Four circuit boards of a washing robot, together about 1 kg, need a shelf across its welded box, stiff enough for knocks of 50 N. It rests on two level bars along the side walls, which are 454 mm apart give or take 1 mm; each bar is 12 mm wide, 30 mm high and 154 mm long, and has, evenly about its middle, two M4 threads, 130 mm apart along the box and 442 mm across it, and the motors below end 36 mm under the bars' tops. Counted from the middle of these threads, there is room for 110 mm forward and 100 mm back, and the boards, all 100 mm long, stand in a row centred 17 mm forward, at -170, -47, 78 and 170 mm across; the second is 150 mm wide and the others 80, each with four M3 posts 5 mm in from its edges, for 300 robots a year.

The shelf spans 442 mm between its screws. A flat 2 mm sheet, 181 mm wide, would sag 10.6 mm under 50 N at its middle. With its front and rear edges folded down to 20 mm, the same sheet sags 50 × 442³ / (48 × 70,000 × 8,070) = 0.16 mm as a beam. Between the flanges, 179 mm apart, it dips by another 0.0168 × 50 × 179² / 52,400 = 0.5 mm if the 50 N press on one point; 52,400 N mm is the plate stiffness of 2 mm aluminium. That makes 0.7 mm in all, a fifteenth of the flat sheet's sag. The flanges end 18 mm above the motors, and pass the bars' ends by 13 mm in front and 10 mm behind.

Laser-cut and folded 5052 suits this: all holes come with the outline, and only two bends follow.

- The shelf is 449 mm wide, which leaves 2.5 mm at each wall.
- The four screw slots are 4.5 mm wide and open to the side edges. They take up the welded box's error in width, and the shelf can be lowered in with its boards on.
- Sixteen 4.2 mm holes take self-clinching M3 standoffs, so no nuts are needed underneath, where the motors are in the way.

The part in OpenSCAD (millimetres):

```openscad
// Deck. The shelf for the boards, over the track motors. Its screws stand in open slots, which take up the width of the welded box.
// The middle of the bars' threads is at X = 0, Y = 517, and the bars' tops are at Z = 116; forward is toward -Y.

$fn = 96;
eps = 0.01;

SIDES = [1, -1];
CLEAR_M4 = 4.5;  // clearance hole for M4 screws
STANDOFF_HOLE = 4.2;  // for M3 self-clinching standoffs
BOX_X = 233;
SIDE_T = 6;
IN_X = BOX_X - SIDE_T;
DECK_T = 2;
DECK_Z = 118;
DECK_FROM = 425;
DECK_TO = 606;
DECK_X = IN_X - 2.5;
DECK_FLANGE = 20;
DECK_SCREW_YS = [452, 582];
BEARER_T = 12;
BOARD_Y = 500;
BOARD_L = 100;
MAIN_W = 150;
DRIVER_W = 80;
BOARD_INSET = 5;
MAIN_X = -47;
DRIVER_XS = [-170, 78, 170];  // right, brush, left

BEARER_X = IN_X - BEARER_T / 2;

low = DECK_Z - DECK_T;
edge = DECK_Z - DECK_FLANGE;

// A rectangle with its two top corners rounded.
module arch(from, to, bottom, top, radius) {
    hull() {
        translate([from, bottom]) square([to - from, 1]);
        for (x = [from + radius, to - radius])
            translate([x, top - radius]) circle(radius);
    }
}

// The section of the bent sheet, with an inner bend radius of its thickness.
module folded() {
    difference() {
        arch(DECK_FROM, DECK_TO, edge, DECK_Z, 2 * DECK_T);
        arch(DECK_FROM + DECK_T, DECK_TO - DECK_T, edge - eps, low, DECK_T);
    }
}

module slot(a, b, width) {
    hull()
        for (end = [a, b])
            translate(end) circle(d = width);
}

module board_holes(width) {
    for (s = SIDES, d = SIDES)
        translate([s * (width / 2 - BOARD_INSET), d * (BOARD_L / 2 - BOARD_INSET)])
            circle(d = STANDOFF_HOLE);
}

difference() {
    rotate([90, 0, 90])
        linear_extrude(2 * DECK_X, center = true)
            folded();

    translate([0, 0, low - eps])
        linear_extrude(DECK_T + 2 * eps) {
            for (s = SIDES, y = DECK_SCREW_YS)
                slot([s * (BEARER_X - 1), y], [s * IN_X, y], CLEAR_M4);

            translate([MAIN_X, BOARD_Y]) board_holes(MAIN_W);
            for (x = DRIVER_XS)
                translate([x, BOARD_Y]) board_holes(DRIVER_W);
        }
}
```
